Customers clamp sensors and brackets to a rover's deck with M4 or M5 nuts made for 6 mm T-slots, and this part gives them the slot. It lies lengthwise on the 2 mm deck, which is 161 mm long there and must also hold a closing piece at each end. Measured from the rail's middle, the deck has M3 threads at 25 mm to the front and 44 mm to the rear. In the worst case one rail takes all 40 N, upward or down. Use is dry and dusty, with 4,000 needed a year.

T-slot nuts fit a standard profile, so there is no reason to draw a new one. I take the 20 x 10 size in 6063, saw it to 144 mm and anodise it. That leaves 8.5 mm of deck at each end for the closing pieces.

The slot is 6.2 wide, between lips 1.8 thick. With 40 N pulling on one nut 10 mm long, each lip takes 20 N on an overhang of 2.4 mm: 48 N mm on 5.4 mm3, or 9 MPa.

Two 3.4 mm holes go through the slot's 4 mm floor, over the deck's threads. The heads of M3 cap screws, 5.5 across, drop in through the slot and stand below its lips, so the top stays free. They do block a nut that slides along, and customers need nuts that drop in from above.

The part in CadQuery (millimetres):

```python
"""Rail."""

import cadquery as cq

M3_CLEAR = 3.4
RAIL_L = 144
RAIL_W = 20
RAIL_H = 10
RAIL_R = 1.2
SLOT_W, SLOT_LIP, SLOT_ROOM, SLOT_FLOOR = 6.2, 1.8, 11, 4
SLOT_STEP_W, SLOT_STEP = 7.2, 0.5
RAIL_CORE_Y, RAIL_CORE_Z, RAIL_CORE_D = 7, 3, 3.3
RAIL_SCREW_XS = (-25, 44)  # their heads stand on the slot's floor; loads are fixed with hammer nuts, which drop in from above


def both_sides(half):
    """Corners on the +x side, and their mirror images."""
    return [*half, *((-x, y) for x, y in reversed(half))]


# Across and up from the rail's underside.
slot_half = [(SLOT_STEP_W / 2, RAIL_H), (SLOT_STEP_W / 2, RAIL_H - SLOT_STEP), (SLOT_W / 2, RAIL_H - SLOT_STEP), (SLOT_W / 2, RAIL_H - SLOT_LIP),
             (SLOT_ROOM / 2, RAIL_H - SLOT_LIP), (SLOT_ROOM / 2, SLOT_FLOOR + 2.4), (SLOT_W / 2, SLOT_FLOOR)]

# the lips' lower corners and the room's outer corners are rounded
slot = (
    cq.Workplane("YZ")
    .polyline(both_sides(slot_half))
    .close()
    .extrude(RAIL_L / 2, both=True)
    .edges("|X")
    .filter(lambda e: SLOT_FLOOR + 1 < e.Center().z < RAIL_H - 1)
    .fillet(0.4)
)

cores = (
    cq.Workplane("YZ")
    .pushPoints(both_sides([(RAIL_CORE_Y, RAIL_CORE_Z)]))
    .circle(RAIL_CORE_D / 2)
    .extrude(RAIL_L / 2, both=True)
)

screw_holes = (
    cq.Workplane("XY")
    .pushPoints([(x, 0) for x in RAIL_SCREW_XS])
    .circle(M3_CLEAR / 2)
    .extrude(SLOT_FLOOR)
)

rail = (
    cq.Workplane("XY")
    .box(RAIL_L, RAIL_W, RAIL_H, centered=(True, True, False))
    .edges("|X")
    .fillet(RAIL_R)
    .cut(slot)
    .cut(cores)
    .cut(screw_holes)
)

result = rail
```
